A slanting mast lifts two paint hoses over a robot's elbow. At its top, this part carries the block that guides them.
- Mast: square aluminium tube, 25 mm, rising forward at 34° to the horizontal. It is cut level at the top, and its centreline ends at the datum. The joint is permanent.
- Guide block: plastic, 22 mm long by 42 mm wide at its foot, standing level with its centre 32 mm in front of the datum. It has two M5 threads, 13 mm to each side, 16 mm deep, screwed from below.
- Hoses pass 45 and 77 mm above the block's foot. Each may pull 50 N along its length.
- Booth air with paint mist; hoses are changed on site.
- 800 pieces a year.

Cut level, the tube's end is 25 / sin 34° = 45 mm long, so it reaches 22 mm in front of the datum. The block starts at 21 mm. A flat plate can carry both, with the tube welded below and the block screwed on top.

The plate is 84 x 48 mm. At the back it extends about 10 mm past the tube for the weld, and at the front 9 mm past the block. The M5 heads sit under the plate, about 5 mm in front of the tube, where the slanting mast leaves room for a key.

The hose pulls make a moment of 50 x (49 + 81) = 6,500 N mm about the plate's middle. At 8 mm thick its modulus is 48 x 8² / 6 = 512 mm³, so it sees 13 MPa. That is little even for 6061 softened by welding. Laser-cut plate of the tube's metal family welds to it directly, and its 4 mm corners spare the hoses.

CAD program (build123d, mm):

```python
"""Mast head."""

from math import asin, atan2, copysign, cos, dist, pi, radians, sin, tan
from types import SimpleNamespace
from build123d import *

def both_sides(points):
    return [(u, side * v) for u, v in points for side in (1, -1)]


def oblong(u0, u1, v0, v1, r):
    return [(u0 + r, v0 + r, r), (u1 - r, v0 + r, r), (u1 - r, v1 - r, r), (u0 + r, v1 - r, r)]


CLEAR = {3: 3.4, 4: 4.5, 5: 5.5, 6: 6.6, 8: 9, 10: 11, 14: 15.5}
DRILL_POINT = 140
MAST_T = 8
MAST_HEAD = oblong(-32, 52, -24, 24, 4)
BLOCK_SCREWS = both_sides([(0, 13)])
HEAD_BLOCK_X = 32


def spot(way, at, point=(0, 0)):
    u, v = point
    return {"x": Vector(at, u, v), "y": Vector(u, at, v), "z": Vector(u, v, at)}[way[-1]]


def sign(way):
    return -1 if way[0] == "-" else 1


def seat(way, at, point=(0, 0), turn=0):
    """A place on the face that looks this way, with z along the face's normal."""
    return Location(Plane(spot(way, at, point), spot(way, 0, (1, 0)), spot(way, sign(way)))) * Rot(0, 0, turn)


def moved(points, by):
    return [(u + by[0], v + by[1]) for u, v in points]


def arcs(outline, inset=0):
    """Start, middle, end, centre and signed radius of each arc of an outline."""
    rings = [(u, v, r - inset) for u, v, r in outline]
    ways = [atan2(b[1] - a[1], b[0] - a[0]) - asin((b[2] - a[2]) / dist(a[:2], b[:2])) for a, b in zip(rings, rings[1:] + rings[:1])]
    found = []
    for k, (u, v, r) in enumerate(rings):
        sweep_angle = (ways[k] - ways[k - 1]) % copysign(2 * pi, r)
        found.append((*((u + r * sin(ways[k - 1] + f * sweep_angle), v - r * cos(ways[k - 1] + f * sweep_angle)) for f in (0, 0.5, 1)), (u, v), r))
    return found


def rim(axis, at, outline, inset=0):
    if len(outline) == 1:
        return Wire.make_circle(outline[0][2] - inset, Plane(seat(axis, at, outline[0][:2])))
    bends = [[spot(axis, at, p) for p in arc[:3]] for arc in arcs(outline, inset)]
    return Wire([e for a, b in zip(bends, bends[1:] + bends[:1]) for e in (Edge.make_three_point_arc(*a), Edge.make_line(a[2], b[0]))])


def spun(points):
    """A body of revolution about z from (radius, z) points."""
    return Solid.revolve(Face(Wire.make_polygon([(r, 0, z) for r, z in points])), 360, Axis.Z)


FEATURES = []


def note(kind, **sizes):
    FEATURES.append(SimpleNamespace(kind=kind, **sizes))


def sink(way, at, points, profile):
    with Locations(*(seat(way, at, p) for p in points)):
        add(spun(profile), mode=Mode.SUBTRACT)


def point_of(d, angle=DRILL_POINT):
    return d / 2 / tan(radians(angle / 2))


def drilled(what, way, at, points, d, depth, angle=DRILL_POINT):
    sink(way, at, points, [(0, 0), (d / 2, 0), (d / 2, -depth), (0, -depth - point_of(d, angle))])
    note("drill", what=what, way=way, at=at, depth=depth, d=d, points=points)


def blank(outline, thick, holes=(), windows=()):
    """A flat cut from sheet; holes: (diameter, points)."""
    with BuildSketch() as flat:
        add(Face(rim("z", 0, outline)))
        for window in windows:
            add(Face(rim("z", 0, window)), mode=Mode.SUBTRACT)
        for d, points in holes:
            with Locations(*points):
                Circle(d / 2, mode=Mode.SUBTRACT)
    extrude(flat.sketch, thick, dir=(0, 0, 1))
    note("blank", outline=outline, thick=thick, holes=holes, windows=windows)


with BuildPart() as head:
    blank(MAST_HEAD, MAST_T)
    drilled("block screws", "+z", MAST_T, moved(BLOCK_SCREWS, (HEAD_BLOCK_X, 0)), CLEAR[5], MAST_T + 0.5)

result = head.part
```
